Design the drain connection for a drone's 17 L spray tank. The tank is HDPE, with a flat floor 3 mm thick and a 22 mm hole.

A bought elbow screws in from below. It has an M14×1.5 thread 16 mm long and a 20 mm shoulder with a face seal, and the shoulder must end up 14 mm below the floor's outside. A strainer, 11 mm across, stands up from the elbow into the tank; its lowest opening is 18.5 mm above the shoulder and must stay uncovered.

The joint sees under 0.2 m of liquid, but also hose tugs, vibration and every chemical that the farm uses. It is permanent, while the elbow comes out for cleaning. 100 a year.

Since the joint is permanent and meets every chemical, the outlet is HDPE welded to the HDPE tank, with no seal or glue between them. It is turned from bar, which suits 100 a year.

A 21.6 mm spigot, 3 mm long, centres it in the 22 mm hole and ends level with the floor inside. The 36 mm flange, 3 mm thick, lies against the outside, gives the weld its area and spreads the hose's tug.

Below it a 20 mm boss reaches down 14 mm and matches the elbow's shoulder, so the face seal has a full seat. The M14×1.5 thread runs right through, 17 mm in all. It takes the elbow's whole 16 mm, lets the strainer pass, and stops 1.5 mm below the strainer's lowest opening. About 3 mm of wall stands round the thread.

The model, in CadQuery:

```python
"""Outlet."""

import cadquery as cq

OUTLET_HOLE = 22

OUTLET = [
    (9.5, -14),
    (10, -13.5),
    (10, -3),
    (18, -3),
    (18, 0),
    (OUTLET_HOLE / 2 - 0.2, 0),
    (OUTLET_HOLE / 2 - 0.2, 2.5),
    (OUTLET_HOLE / 2 - 0.7, 3),
    (7, 3),
    (7, -14),
]

result = cq.Workplane("XZ").polyline(OUTLET).close().revolve(360, (0, 0, 0), (0, 1, 0))
```
